A small fixing that ties a welded table top to the side rail next to it. The top carries six.

- Datum: lower outer edge of the top's frame tube; y outwards to the rail, z up.
- Frame tube: 6063 aluminium, 25 x 25, wall 2 mm, underside at z = 0, outer face at y = 0.
- Rail: flat inner face at about y = 1, with an M6 thread at z = -22. An M6 bolt with a 12 mm washer comes from the table's inside.
- The gap must close when the bolt is tightened, yet the rail's thin wall takes lasting damage above a pull of about 240 N.
- Weld scatter must not stop the top from being set flush with the rail: allow nearly 1 mm of movement all round the bolt.
- Load: up to 320 N downwards, from a hand at the table's edge.
- Outdoors, 60,000 a year.

This piece has to bend before the rail does. It is 5052-H32 aluminium strip, 20 wide and 2 thick, ductile enough to take a lasting bend of about 2° and weldable to the frame tube. Even at its tensile strength, about 230 MPa, it needs only 20 x 2² / 4 x 230 / 22 = 210 N at the bolt. At 3 mm thick that force would more than double and pass the rail's limit.

The hole is 8 mm for an M6 bolt, which gives 1 mm all round, or 0.9 mm after powder coating. It is drilled once the tab is welded on, in a jig that gauges from the top's surface, so weld scatter doesn't shift it. The washer still covers it.

The free end is a half circle of 10 mm radius about the hole, leaving 6 mm of metal round it. Blanking followed by tumbling suits the quantity and takes off the sharp edges.

CAD program (CadQuery, mm):

```python
"""Tab. Flat on z = 0 about its hole, with the welded edge to +y."""

import cadquery as cq

TAB_W, TAB_T, TAB_DROP = 20, 2, 22  # thin and long, so that it gives before the rail's wall does
TAB_HOLE = 8  # drilled in the welded top, with float to bring it flush

result = (
    cq.Workplane("XY")
    .moveTo(-TAB_W / 2, 0)
    .threePointArc((0, -TAB_W / 2), (TAB_W / 2, 0))
    .lineTo(TAB_W / 2, TAB_DROP)
    .lineTo(-TAB_W / 2, TAB_DROP)
    .close()
    .moveTo(0, 0)
    .circle(TAB_HOLE / 2)
    .extrude(TAB_T)
)
```
